The tilt axle of a camera crane needs a retainer at each end.

The axle is 34.98 mm in diameter and passes through two aluminium side plates whose outer faces are 160 mm apart. Each plate has a 35 mm bore with a 0.8 mm chamfer. The axle's ends lie 0.1 mm inside those faces, and each has a central M10 thread, 25 mm deep.

The retainer must stop the axle from creeping out. It must also draw the side plates together on the spacers and bearing rings between them; allow 10 kN of clamp. It doesn't turn against anything. Crew reach past it by hand and cables hang nearby, so nothing should stick out that could catch them. Dry indoor and outdoor use, 40 a year.

To clamp the side plate, the retainer has to bear on the plate and not on the axle. The 0.1 mm gap allows that, provided the disc is wider than the bore.

I make it 48 mm in diameter. Outside the chamfered bore and inside its own edge break, it bears on a ring from 36.6 to 47.4 mm. That spreads the clamp to 10,000 / 712 = 14 MPa, which is gentle on aluminium.

The disc is 7 mm thick. This takes most of the cone of an M10 countersunk screw and leaves a short clearance hole below it. The head sits flush, and a 1 mm chamfer on the outer edge keeps hands and cables from catching.

It is turned and parted off from 303 stainless bar, which cuts cleanly and needs no coating.

The model, in CadQuery:

```python
"""Axle washer."""

import cadquery as cq

CLEAR = {3: 3.4, 4: 4.5, 5: 5.5, 6: 6.6, 8: 9, 10: 11, 12: 13.5, 16: 17.5}

d = 48
thickness = 7
screw = 10

washer = (
    cq.Workplane("XY")
    .circle(d / 2)
    .extrude(thickness)
    .faces("<Z").edges().chamfer(0.3)
    .faces(">Z").edges().chamfer(1)
)

# Seat and clearance hole of an ISO 10642 screw.
result = washer.faces(">Z").workplane().cskHole(CLEAR[screw], 2 * 1.12 * screw, 90)
```
